A robot's forearm starts at a hollow corner piece that turns the load, and the cables inside, through 90°. Datum is the point where its two axes cross.

- **Drive side:** a joint's output flange, Ø136.88 and without a shoulder, enters by 16 mm past a plane 96 mm from the datum and stands on its end face. The joint's own case begins 1 mm outside that plane. The flange has twelve radial M5 threads, 9.5 mm in from that plane, and a 5 mm pin in its end face, 61 mm off the axis, on the side away from the forearm.
- **Forearm side:** a tube fitting enters, Ø128.88 and 16 mm long, past a plane at 94 mm, with the same ring of threads.
- **Over each ring of screws:** a stretched rubber band, 16.5 mm wide and 1.5 mm thick, keeps dust and water out of the holes.
- **Rear, opposite the forearm:** a Ø158 cap gives access to the cables. Its seam slants by 15°, crosses the axis 61 mm from the datum and is farthest back on the drive side. Four M4 screws on Ø145 hold it over foam.

The drive peaks at 600 N m, which reaches the forearm as bending. Dust and splashes must stay out. 200 are needed each year.

A hollow tee with three open ends is a natural casting. At 200 a year sand moulds suit it, in A356. The core runs out through all three openings, so it is held at each end. The sockets and the cap's face get 2 mm of stock and are milled.

The body's wall is 5 mm and the branch's 7, and the saddle where they meet is rounded to 4 mm all round, until the steps for the rubber bands are milled into it. To make room for this, the body keeps its full Ø158 up to the forearm band's step, 77.5 mm from the datum. A shoulder at 70 mm would save some 70 g, but the branch's top, at 75 mm, would then meet a Ø142 neck with room for only 2.5 mm of rounding, and the neck's foot would be one more inner corner in the way of the forearm's bending. Where such corners are sharp, a casting can tear as it cools, and cracks start. On the raw casting the neck rises from 2 mm of stock above the step. The pattern rounds its foot to 4 mm, and the mill takes all of that off. It leaves a square corner at the band's edge, where the Ø139 wall carries the bending at 600,000 N mm / 68,000 mm³ = 8.8 MPa. Even tripled by the corner, that is 26 MPa, about a third of what A356 yields at as cast. The drive band's step cuts the saddle's rounding away at the branch's top and bottom, and leaves a square corner there too. The drive twists that Ø147 wall at 600,000 N mm / 153,000 mm³ = 3.9 MPa, or 12 MPa when tripled. The shoulder's milled outer edge is filed round to 1 mm, so that it can't cut a hand. The sockets are bored to Ø137 and Ø129, each 16 mm deep, with twelve countersunk radial holes. At 600 N m a screw on the forearm side pulls 4 × 600 / (12 × 0.129) = 1.55 kN toward the mouth. The wall left beyond the countersink takes this at roughly 27 MPa in shear, which a pull test should confirm.

The drive socket keeps a floor with a 60 mm cable way, and a hole for the pin that sets the angle. The forearm socket opens wider, to about 109 mm, since its fitting needs only a ring to stand on.

A 13 mm rim under the cap carries the foam and the four M4 threads.

The model, in CadQuery:

```python
"""Elbow housing."""

from math import cos, radians, sin, tan
import cadquery as cq

LEAD_IN = 0.5
SUNK_HEAD, SUNK = 2.24, 0.3  # ISO 10642: head over thread diameter; how far a head lies under the face
RIM_LENGTH, SADDLE_R, SEAM_SLANT = 14, 4, 15  # a cap's seam slants: the cap is deepest opposite the branch
SLANT = radians(SEAM_SLANT)

# A T casting. The origin is the datum, where the axes cross; z points along the forearm, x along the branch to the drive.
BODY, WALL, NECK = 158, 5, 142
STEP = 79.5  # z where the cast body gives way to the neck: 2 mm of stock above the band's step, to which it is milled
SEAM = 94  # z of the neck's end
BACK = -82  # z of the cap's seam on the side of the branch
BRANCH = 150
FACE = 96  # x of the branch's end
WINDOW = 60  # cable way in the socket's floor
RING = 64  # z where the solid ring behind the neck begins
RIM = 13  # width of the face under the cap
PRINTS = 6

# Sockets: diameter and outside diameter; depth and screws are common to both
ELBOW_SOCKET = (137, 147)
MEDIUM_SOCKET = (129, 139)
DEPTH, SOCKET_M, SOCKET_CLEAR, COUNT = 16, 5, 5.5, 12
BAND = DEPTH + 0.5
SCREW_IN = DEPTH - SOCKET_M - 1.5  # nearly two diameters from the mouth: some 3 mm of wall stand beyond each countersink
DOWEL = ELBOW_SOCKET[0] / 2 - 7.5  # radius of the ISO 2338 pin that clocks an output flange; it has the screws' diameter

CAP_M, CAP_CLEAR, CAP_PITCH, CAP_TAP_DRILL, CAP_THREAD = 4, 4.5, 0.7, 3.3, 8


def spun(points):
    """A solid of revolution about z, from corners (radius, z)."""
    return cq.Workplane("XZ").polyline(points).close().revolve(360, (0, 0, 0), (0, 1, 0))


def branch_plane(x=0):
    return cq.Plane((x, 0, 0), (0, 0, 1), (1, 0, 0))


def beyond_seam(offset=0):
    """All that lies on the cap's side of the seam; the seam plane's z points into the cap."""
    plane = cq.Plane((0, 0, BACK + BODY / 2 * tan(SLANT)), (cos(SLANT), 0, -sin(SLANT)), (-sin(SLANT), 0, -cos(SLANT)))
    return cq.Workplane(plane).workplane(offset=offset).rect(400, 400).extrude(100)


def above(z):
    return cq.Workplane("XY", origin=(0, 0, z)).rect(400, 400).extrude(100)


def socket_cuts(socket, mouth):
    """The socket with its lead-in, and the step outside it that the band lies on."""
    r, outside = socket[0] / 2, socket[1] / 2
    seat = spun([(0, -DEPTH), (r, -DEPTH), (r, -LEAD_IN), (r + LEAD_IN, 0), (r + LEAD_IN, 5), (0, 5)])
    step = spun([(outside, -BAND), (outside + 18, -BAND), (outside + 18, 5), (outside, 5)])
    return [tool.val().moved(cq.Location(mouth)) for tool in (seat, step)]


def socket_holes(socket, mouth):
    """Countersunk holes of the radial screws, which point at the socket's axis."""
    d, outside = socket
    r, depth = outside / 2, (outside - d) / 2 + 1
    sink = round(SUNK_HEAD * SOCKET_M + 2 * SUNK, 2)
    screw = (
        cq.Workplane("XZ", origin=(0, 0, -SCREW_IN))
        .polyline([
            (r, 0),
            (r, sink / 2),
            (r - (sink - SOCKET_CLEAR) / 2, SOCKET_CLEAR / 2),
            (r - depth, SOCKET_CLEAR / 2),
            (r - depth, 0),
        ])
        .close()
        .revolve(360, (0, 0, 0), (1, 0, 0))
    )
    return cq.Compound.makeCompound([
        screw.rotate((0, 0, 0), (0, 0, 1), 360 * (k + 0.5) / COUNT).val().moved(cq.Location(mouth))
        for k in range(COUNT)
    ])


def cap_screws():
    """x and y of each screw from the body's axis, and how far before the seam's rearmost point its spot face lies."""
    post = CAP_CLEAR + CAP_M - 1
    r = (BODY - RIM) / 2
    places = [(r * cos(radians(a)), r * sin(radians(a))) for a in (45, 135, 225, 315)]
    return [(x, y, round((BODY / 2 - x + post / 2) * tan(SLANT) + 0.4, 1)) for x, y in places]


# Body, neck and branch
outside = (
    cq.Workplane("XY", origin=(0, 0, BACK - 5))
    .circle(BODY / 2)
    .extrude(BODY - BACK + 5)
    .union(cq.Workplane(branch_plane()).circle(BRANCH / 2).extrude(FACE))
    .edges()
    .filter(lambda e: e.geomType() not in ("CIRCLE", "LINE"))
    .fillet(SADDLE_R)
    .cut(beyond_seam())
    .cut(above(STEP))  # above the branch, so the saddle is rounded all the way
    .union(cq.Workplane("XY").circle(NECK / 2).extrude(SEAM))
)

# The cored inside
belly = (
    cq.Workplane("XY", origin=(0, 0, BACK))
    .circle(BODY / 2 - WALL)
    .extrude(RING - BACK)
    .faces(">Z")
    .edges()
    .fillet(4)
    .cut(beyond_seam(-RIM_LENGTH))
    .edges("%ELLIPSE")
    .fillet(3)
)
room = (
    cq.Workplane(branch_plane())
    .circle(BRANCH / 2 - WALL - 2)
    .extrude(FACE - DEPTH - WALL)
    .faces(">X")
    .edges()
    .fillet(4)
    .cut(above(RING - 2))
    .union(belly)
    .union(cq.Workplane("XY").circle(BODY / 2 - RIM).extrude(BACK - PRINTS))
    .union(cq.Workplane("XY").circle((MEDIUM_SOCKET[0] - 20) / 2).extrude(SEAM - DEPTH + 2))
    .union(cq.Workplane(branch_plane()).circle(WINDOW / 2).extrude(FACE - DEPTH + 2))
)

casting = outside.cut(room)

# Sockets of the branch and the neck
sockets = [
    (ELBOW_SOCKET, branch_plane(FACE)),
    (MEDIUM_SOCKET, cq.Plane((0, 0, SEAM), (1, 0, 0), (0, 0, 1))),
]
for socket, mouth in sockets:
    for tool in socket_cuts(socket, mouth):
        casting = casting.cut(cq.Workplane(obj=tool))
for socket, mouth in sockets:
    casting = casting.cut(cq.Workplane(obj=socket_holes(socket, mouth)))

# Spot faces and tapped holes under the cap; threads are plain, at the major diameter
cap_hole = spun([
    (0, -3),
    (CAP_M, -3),
    (CAP_M, 0),
    (CAP_M / 2, 0),
    (CAP_M / 2, CAP_THREAD),
    (CAP_TAP_DRILL / 2, CAP_THREAD),
    (CAP_TAP_DRILL / 2, CAP_THREAD + 3 * CAP_PITCH),
    (0, CAP_THREAD + 3 * CAP_PITCH),
])
for x, y, z in cap_screws():
    casting = casting.cut(cap_hole.translate((x, y, BACK + z)))

# Dowel hole in the socket's floor, on the mouth's -x
casting = casting.cut(
    cq.Workplane(branch_plane(FACE - DEPTH))
    .center(-DOWEL, 0)
    .circle((SOCKET_M + 0.1) / 2)
    .extrude(-(SOCKET_M + 2))
)

result = casting
```
